A delivery robot's laser scanner, 190 g with a 60 × 60 mm base, must be held level with its underside 68 mm above the floor plate, and this part does it. From the scanner's axis on the plate's top, the plate offers M4 threads at x ±15, y ±49, and the scanner has M3 threads 8 mm deep at x ±18, y ±18; a sensor's plug stands on the plate in the middle, and its cord rises to 56 mm and leaves along x. The robot is indoors and accelerates at 0.6 m/s², and 200 stands are needed a year.

The load is under 2 N, so what counts is a level top: tilted by 1°, the beam is 87 mm off in height at 5 m. One sheet bent to a hat holds top and feet in a fixed relation without any weld. I take 2 mm DC01, laser-cut and bent on the brake. The deep, narrow U needs a gooseneck punch.

The hat is 52 mm long and open at both ends, so the cord below leaves along x. Its walls stand 68 mm apart outside, which keeps the M3 holes on the flat top, and the feet reach out to y ±57 under the M4 screws.

The foot holes are 5 mm for M4 and take up bending error. The scanner's holes are 3.4 mm. Its screws come from below, before the stand goes onto the plate.

The part in build123d (millimetres):

```python
"""Lidar stand."""

import math
from build123d import *

CLEAR = {3: 3.4, 4: 4.5, 5: 5.5, 6: 6.6, 8: 9}  # ISO 273 medium
SHELL_Z = 80
FLOOR_T = 4
FLOOR_TOP = SHELL_Z + FLOOR_T
LIDAR_Z = 152
LIDAR_SCREWS = (36, 36)
STAND_T, STAND_L, STAND_HALF, STAND_FOOT, STAND_SCREWS = 2, 52, 34, 57, (30, 98)
SIDES = (-1, 1)


def grid(pitch, at=(0, 0)):
    """The four corners of a rectangular hole pattern."""
    return [(at[0] + i * pitch[0] / 2, at[1] + j * pitch[1] / 2) for i in SIDES for j in SIDES]


def belt(bends, inset=0.0, closed=True):
    """Straights and arcs round the bends (x, y, r); r > 0 turns left, r = 0 is a free end. inset moves the line to its left."""
    runs = []
    for (x0, y0, r0), (x1, y1, r1) in zip(bends, bends[1:] + bends[:closed]):
        heading = math.atan2(y1 - y0, x1 - x0) + math.asin((r0 - r1) / math.hypot(x1 - x0, y1 - y0))
        right = Vector(math.sin(heading), -math.cos(heading))
        runs.append((Vector(x0, y0) + right * (r0 - inset), Vector(x1, y1) + right * (r1 - inset)))
    edges = [Edge.make_line(*run) for run in runs]
    return edges + [Edge.make_tangent_arc(a[1], a[1] - a[0], b[0]) for a, b in zip(runs, runs[1:] + runs[:closed])]


def strip(bends, t):
    """The section of a bent strip of thickness t, which lies to the left of the line."""
    outer, inner, last = belt(bends, 0, False), belt(bends, t, False), len(bends) - 2
    return Face(Wire([*outer, *inner, Edge.make_line(outer[0] @ 0, inner[0] @ 0), Edge.make_line(outer[last] @ 1, inner[last] @ 1)]))


def hat(half_top, height, half_feet, t, r):
    """The section of a hat: feet on y = 0, the top's upper face at height, its walls' outsides at half_top."""
    right = [(half_feet, t, 0), (half_top + r, t + r, -r), (half_top - r - t, height - r - t, r + t)]
    return strip(right + [(-x, y, q) for x, y, q in reversed(right)], t)


with BuildPart() as stand:
    extrude(Plane.YZ * hat(STAND_HALF, LIDAR_Z - FLOOR_TOP, STAND_FOOT, STAND_T, STAND_T + 0.5), STAND_L / 2, both=True)
    with Locations(*grid(STAND_SCREWS)):
        Hole(CLEAR[4] / 2 + 0.25)
    with Locations(*grid(LIDAR_SCREWS)):
        Hole(CLEAR[3] / 2)

result = stand.part
```
